A thin plastic dome covers a drone's batteries and stands on four short posts. This part links dome and post. Datum: the centre of the post's top face, x outward from the dome's axis, z up.

- Post: 8 mm in diameter, with an M3 thread in its top, 9 mm deep.
- The dome is ABS, 1.6 mm thick. Its inside is a sphere of 180.4 mm radius, centred at x = −155.5, z = −19.
- The dome must show no screw or hole outside.
- Lifting it off takes up to about 20 N at each post.
- Sun, rain and vibration.
- 800 a year.

No screw may pass through the dome, so the lug is bonded to its inside. I make it of ABS too: one adhesive suits both faces, and they expand alike in the sun.

It is a block 14 mm wide and 14 mm high, milled from sheet. It starts 7 mm inside the post's axis, so the whole post top bears on it, and reaches about 24 mm outward to the dome.

The outer end is a plain arc of 180.26 mm radius. On a block 14 mm wide, that lets the two side edges touch the sphere and leaves 0.14 mm at the middle for adhesive. A cutter can follow it in one plane, with no ball-nosed finishing. The bond is about 14 x 14 = 196 mm², so 20 N is 0.1 MPa in shear. The post pulls 23 mm inboard of the bond, though, and that counts for more: 20 x 23 = 460 N mm on a section modulus of 14³ / 6 = 457 mm³ is 1 MPa of tension at the bond's top edge. A structural acrylic adhesive on ABS holds several times that.

A 3.4 mm hole passes straight down. An M3 x 20 screw then reaches 6 mm into the post.

CAD program (CadQuery, mm):

```python
"""Dome lug."""

import math
import cadquery as cq

CLEAR = {3: 3.4, 4: 4.5, 5: 5.5}
DOME_R = 182
DOME_WALL = 1.6
DOME_RIM_Z = 468
DOME_SUNK = 10
POST_R = 155.5
POST_TOP = 477
DOME_LUG_W, DOME_LUG_H, DOME_LUG_IN = 14, 14, 7


def dome_lug_outline():
    """x out from the post, y up from its top."""
    radius = math.sqrt((DOME_R - DOME_WALL) ** 2 - (DOME_LUG_W / 2) ** 2)
    centre_y = DOME_RIM_Z - DOME_SUNK - POST_TOP

    def on_dome(y):
        return (math.sqrt(radius**2 - (y - centre_y) ** 2) - POST_R, y)

    return (
        cq.Workplane("XZ")
        .moveTo(-DOME_LUG_IN, 0)
        .lineTo(*on_dome(0))
        .threePointArc(on_dome(DOME_LUG_H / 2), on_dome(DOME_LUG_H))
        .lineTo(-DOME_LUG_IN, DOME_LUG_H)
        .close()
    )


def make_dome_lug():
    lug = dome_lug_outline().extrude(DOME_LUG_W / 2, both=True)
    bore = cq.Workplane("XY").circle(CLEAR[3] / 2).extrude(DOME_LUG_H)
    return lug.cut(bore)


result = make_dome_lug()
```
